Tools ride on top of a remote-controlled mower in an open rack, and this is its floor. It carries 20 kg spread over it, outdoors, on a machine that shakes and tilts; 200 are needed a year.

With x and y from the floor's centre, four brackets support it from below with M8 screws at x ±275 and at y -183 and +328. Four upright walls of 1.5 mm sheet, forming a rectangle of 656 by 722 mm outside, rise from it and must be held at the foot, each by an M8 screw in its middle, 18 mm above the underside. Rain must not stay in it, and hands reach over its edges.

The walls need something to stand against, so the floor becomes a shallow pan, 662 by 728 mm outside. Its 2 mm rims close around the walls' 656 by 722 mm with 1 mm of play a side, and each has a 9 mm hole in its middle for the wall's screw. A pan without play would be too tight: powder coat takes some 0.2 mm off the inside and folding can take 0.5 mm more, so the walls would jam by 0.7 mm. Of the 2 mm of play across the pan, at least 1.3 mm is then left, which the screws draw shut.

The rims are 38 mm high and do the carrying. If only the two long ones took the 200 N over the 511 mm between brackets, they would see 13 N·m on 960 mm³, or 13 MPa. Shaking can multiply that several times before the sheet bends.

The pan is laser-cut and folded from DC01, which takes the tight folds well. The rims stop 5 mm short of each corner. That avoids corner welds and lets rain run out when the machine tilts. On level ground that alone would leave a puddle, because the floor sags about 1 mm in the middle under its own weight, and more under the tools. So a 10 mm hole at the floor's centre drains it. The upper edges are broken and the ends filed for the sake of hands, and the pan is powder coated.

The model, in build123d:

```python
"""Rack tray."""

from math import radians, sin, tan
from build123d import *

SIDES = (1, -1)  # right, left
CLEAR = {3: 3.4, 4: 4.5, 6: 6.6, 8: 9, 10: 11, 12: 13.5, 20: 21}
SKIN_T = 2
RACK_W = 662  # with RACK_L, leaves the walls 1 mm of play a side
RACK_L = 728
RACK_Y = 608
RIM_H = 38
RIM_SCREW_Z = 18
RACK_POST_Y = (425, 936)
RACK_BOLT_X = 275
DRAIN_D = 10


def outline(points, plane=Plane.XY):
    """A face through corners (u, v) or (u, v, radius)."""
    corners, turns, edges = [Vector(*p[:2]) for p in points], [], []
    for k, (here, p) in enumerate(zip(corners, points)):
        back, on = ((corners[j % len(points)] - here).normalized() for j in (k - 1, k + 1))
        r, half = p[2] if len(p) > 2 else 0, radians(back.get_angle(on)) / 2
        turns.append([here + way * (r / tan(half)) for way in (back, on)] + [here + (back + on).normalized() * (r / sin(half) - r)] if r else [here] * 3)
    for (a, b, middle), following in zip(turns, turns[1:] + turns[:1]):
        if (a - b).length > 1e-6:
            edges.append(Edge.make_three_point_arc(a, middle, b))
        if (b - following[0]).length > 1e-6:
            edges.append(Edge.make_line(b, following[0]))
    face = Face(Wire(edges))
    return plane * (face if face.normal_at().Z > 0 else -face)


def folded(points, t, plane=Plane.XY, r=None):
    """The section of a bent sheet: one face runs through points, the metal lies to its left, r is the inside radius."""
    r = r or (t if t < 6 else t + 2)
    ways = [(Vector(*b) - Vector(*a)).normalized() for a, b in zip(points, points[1:])]
    near, far = [], []
    for p, a, b in zip(points, ways[:1] + ways, ways + ways[-1:]):
        turn, mitre = a.cross(b).Z, (a + b) * (t / (1 + a.dot(b)))
        radii = (0, 0) if abs(turn) < 1e-9 else (r + t, r) if turn > 0 else (r, r + t)
        near.append((*p, radii[0]))
        far.append((p[0] - mitre.Y, p[1] + mitre.X, radii[1]))
    return outline(near + far[::-1], plane)


def holes(points, d, plane=Plane.XY, depth=2000):
    with Locations(*[plane.location * Pos(*p) for p in points]):
        Hole(d / 2, depth)


def pan(w, l, h):
    """Adds a floor with four rims, open at the corners; w and l are its half sizes."""
    corner = 2 * SKIN_T + 1
    extrude(folded([(-w, h), (-w, 0), (w, 0), (w, h)], SKIN_T, Plane.XZ), amount=l - corner, both=True)
    extrude(folded([(-l, h), (-l, 0), (l, 0), (l, h)], SKIN_T, Plane.YZ), amount=w - corner, both=True)


with BuildPart() as tray:
    pan(RACK_W / 2, RACK_L / 2, RIM_H)
    holes([(s * RACK_BOLT_X, y - RACK_Y) for s in SIDES for y in RACK_POST_Y], CLEAR[8])
    holes([(0, 0)], DRAIN_D)  # where the floor sags most
    for plane in (Plane.XZ, Plane.YZ):
        holes([(0, RIM_SCREW_Z)], CLEAR[8], plane)

result = tray.part
```
